A 500 g robot runs on two endless tracks, 40,000 a year in all. Each goes round two equal toothed wheels on axles 48 mm apart, one driven, with no tensioner.

Sizes of a wheel, from its axis and mid-plane: a guide rib 1.6 mm wide at the middle, radius 17.5. On each side of it is a row of 12 teeth, out to 5 mm from the mid-plane. The rows are half a pitch apart. The teeth are 3.6 mm thick, with rounded tips, and rise from radius 13.3 to 17.4.

The floor should lie 19.5 to 20 mm below the axles. Outward of the mid-plane there is 7.7 mm of room, inward 9.8 mm to the frame.

The motor can pull 8.7 N at stall. The track must grip smooth indoor floors, stay on in turns and not jump teeth.

Without a tensioner the track must tighten itself, so it is one piece of 60 Shore A silicone, moulded short. Its inner length is 200 mm, against 206 round the wheels. That 3% stretch on a band of 14.5 x 1.8 mm gives about 2.9 N in each run, and the return run stays tight up to 5.8 N of pull. Jumping at full stall is still to be tested.

At the band's middle the wheels' pitch is 2π x 18.4 / 12 = 9.6 mm, and 48 mm is five pitches. So each row has 2 x 5 + 12 = 22 lugs, with the rows staggered like the teeth. The lugs are 3.2 mm high and taper from 5.8 to 2.6 mm, to enter and leave freely. The 2.1 mm groove between the rows runs on the guide rib.

Outside are 210 fine cross ribs, 0.4 mm proud, for grip. It is compression moulded round a loose core and stretched off.

The part in CadQuery (millimetres):

```python
"""Track."""

from math import degrees, pi
import cadquery as cq

AXLE_Y = 24
AXLE_Z = 19.5
TRACK_W, BAND, TREADS, TREAD_W, TREAD_L = 14.5, 1.8, 210, 0.6, 13
TRACK_RUN, TRACK_R = 45.5, 17.3  # as moulded, in 60 Shore A; the sprockets stretch the track by 3%, to about 3 N a run
LUGS, LUG_BASE, LUG_TIP, LUG_H, GROOVE_W = 22, 5.8, 2.6, 3.2, 2.1


def level(z):
    return cq.Workplane("XY", origin=(0, 0, z))


def along_track(count, phase=0):
    """Evenly spaced places along the band's middle, from above the axle at -x on; +y points outward."""
    r = TRACK_R + BAND / 2
    half_loop = TRACK_RUN + pi * r
    lead = half_loop * AXLE_Y / (2 * AXLE_Y + pi * r) - TRACK_RUN / 2  # what the stretch draws from the end into the straight
    for i in range(count):
        half, s = divmod((i + phase) * 2 * half_loop / count - lead, half_loop)
        yield cq.Location((0, 0, 0), (0, 0, 1), 180 * half) * cq.Location(
            (min(s, TRACK_RUN) - TRACK_RUN / 2, 0, 0), (0, 0, 1), -degrees(max(s - TRACK_RUN, 0) / r)
        )


def repeat(body, places):
    return cq.Workplane("XY").newObject([body.val().moved(place) for place in places])


track = (
    level(-TRACK_W / 2)
    .slot2D(TRACK_RUN + 2 * (TRACK_R + BAND), 2 * (TRACK_R + BAND))
    .slot2D(TRACK_RUN + 2 * TRACK_R, 2 * TRACK_R)
    .extrude(TRACK_W)
    .faces("<Z or >Z")
    .edges()
    .fillet(0.6)
)

tread = (
    level(-TREAD_L / 2)
    .center(0, AXLE_Z - BAND / 2)
    .rect(TREAD_W, BAND)
    .extrude(TREAD_L)
    .edges("|Z")
    .fillet(0.2)
)
track = track.union(repeat(tread, along_track(TREADS)))

for z, phase in ((-TREAD_L / 2, 0.5), (GROOVE_W / 2, 0)):
    lug = (
        level(z)
        .polyline([
            (-LUG_TIP / 2, TRACK_R - LUG_H),
            (LUG_TIP / 2, TRACK_R - LUG_H),
            (LUG_BASE / 2, TRACK_R),
            (LUG_BASE / 2, TRACK_R + 0.5),
            (-LUG_BASE / 2, TRACK_R + 0.5),
            (-LUG_BASE / 2, TRACK_R),
        ])
        .close()
        .extrude((TREAD_L - GROOVE_W) / 2)
        .edges("|Z and <Y")
        .fillet(1)
    )
    track = track.union(repeat(lug, along_track(LUGS, phase)))

result = track
```
